It caps one end of a stator tooth, so that wire can be wound round it without touching iron.

Datum: the core's end face; x runs outward from the motor's axis.
- Tooth: 6.4 wide from x = 21 to the yoke's flat at 32; tip 8.2 wide, from 19 to 20. The yoke has a 2 mm hole at 33.7. Teeth stand 30° apart.
- Coil: 43 turns of 0.85 wire, between x = 21.4 and 31.6, 1.6 thick at the inner end and 3.85 at the yoke.
- Slot liners: 0.25 film against both sides of the tooth, between x = 21.05 and 32. They stand 2.3 above the core.
- Ring board: 8.2 above the core at one end of the motor. Wire joints hang under it at radii 29.5 and 33, 7.5° either side of the tooth.
- At the other end 8.7 is free beyond radius 28, but only 7 within radius 25. Stay outside radius 19.2 and, for the frame, inside 36.5.

Resin is poured in afterwards and should reach the iron. The winding may reach 130 °C. Both ends of twelve teeth need one: 480,000 a year.

480,000 a year means one moulding that fits either end. PBT-GF30 V0 insulates and stays stiff under wire tension when hot.

A saddle as wide as the tooth, 3.6 high, carries the wire over 1.2 mm corner radii. Walls at both ends keep the turns in. The inner one is 5.8 high, above the coil's 5.2 there; the outer one is 8.2, above its 7.45, and its top also carries the ring board. Only the middle 5.2 mm of that top touches the board; the sides are cut down 1.4 to clear the solder joints. There the wall ends at 6.8, up to 0.6 below the coil's top, so from 2.6 to 4.7 either side of the centre line the top layer stands partly above it; further out the wire has bent down behind the wall.

A foot 1.2 thick lies on the yoke, and a 1.9 peg drops into the core's hole to place the piece for winding. One loose round peg lets it swing and lift, so the winding jig must also grip the inner wall, in line with the tooth, until the coil is wound. A window of 8.4 x 3.6 through the saddle lets resin reach the iron, and leaves walls under the wire, 1.4 mm thick at the core and 1.36 where the corner radii begin. The mould parts at the face on the core. The saddle's sides, the window, the foot's edge and the sides of the outer wall's raised middle have 0.5° of draft, since upright faces in glass-filled PBT would scrape along the steel as the piece leaves the mould. The draft opens the window and narrows the rest upward, which takes 0.03 a side over the saddle's height.

The part in CadQuery (millimetres):

```python
"""Tooth insulator. Caps one end of a segment: a saddle with a window, between the inner and the outer coil support."""

import math
import cadquery as cq

STATOR_BORE = 38
YOKE_X = 32  # the yoke's flat inner face
TOOTH_W = 6.4
FLARE_X = 21
PEG_X = 33.7
PEG_HOLE_D = 2
SADDLE_H = 3.6
OUTER_SUPPORT_H = SADDLE_H + 4.6
SOLDER_ROOM = 1.4
INNER_SUPPORT_H = SADDLE_H + 2.2
INSULATOR_DRAFT = 0.5  # degrees, from the parting face on the core upward; the two supports have 1


def tan(degrees):
    return math.tan(math.radians(degrees))


def cone(d, z_from, z_to, draft):
    """A round boss or core, d across at z_from, that narrows toward z_to."""
    return (
        cq.Workplane("XZ")
        .polyline([(0, z_from), (d / 2, z_from), (d / 2 - abs(z_to - z_from) * tan(draft), z_to), (0, z_to)])
        .close()
        .revolve(360, (0, 0), (0, 1))
    )


inner_from = STATOR_BORE / 2 + 0.5

# foot on the yoke
foot = (
    cq.Workplane("XY")
    .polyline([(YOKE_X, -7.6), (YOKE_X + 2.5, -7.6), (PEG_X + 2, -2), (PEG_X + 2, 2), (YOKE_X + 2.5, 7.6), (YOKE_X, 7.6)])
    .close()
    .extrude(1.2, taper=INSULATOR_DRAFT)
)

outer_support = cq.Workplane("XY").center(YOKE_X + 1.5 / 2, 0).rect(1.5, 15.2).extrude(OUTER_SUPPORT_H, taper=1)

# its middle carries the ring board, between the soldered wire ends
solder_room = (
    cq.Workplane("XY", origin=(YOKE_X, 0, OUTER_SUPPORT_H - SOLDER_ROOM))
    .pushPoints([(0, -7.6), (0, 7.6)])
    .rect(4, 10)
    .extrude(2 * SOLDER_ROOM, taper=-INSULATOR_DRAFT)
)

inner_support = cq.Workplane("XY").center(inner_from + 1.3 / 2, 0).rect(1.3, 9.6).extrude(INNER_SUPPORT_H, taper=1)

saddle_top = TOOTH_W / 2 - SADDLE_H * tan(INSULATOR_DRAFT)
saddle = (
    cq.Workplane("YZ", origin=(inner_from + 0.5, 0, 0))
    .polyline([(-TOOTH_W / 2, 0), (TOOTH_W / 2, 0), (saddle_top, SADDLE_H), (-saddle_top, SADDLE_H)])
    .close()
    .extrude(YOKE_X - inner_from)
    .edges("|X and >Z")
    .fillet(1.2)
)

# window for the heat-conducting resin
window = (
    cq.Workplane("XY", origin=((FLARE_X + YOKE_X) / 2, 0, 0))
    .placeSketch(cq.Sketch().rect(8.4, TOOTH_W - 2.8).vertices().fillet(0.6))
    .extrude(SADDLE_H, taper=-INSULATOR_DRAFT)
)

insulator = (
    foot.union(outer_support)
    .cut(solder_room)
    .union(inner_support)
    .union(saddle)
    .cut(window)
    .union(cone(PEG_HOLE_D - 0.1, 0, -1.5, 3).translate((PEG_X, 0, 0)))
)

result = insulator
```
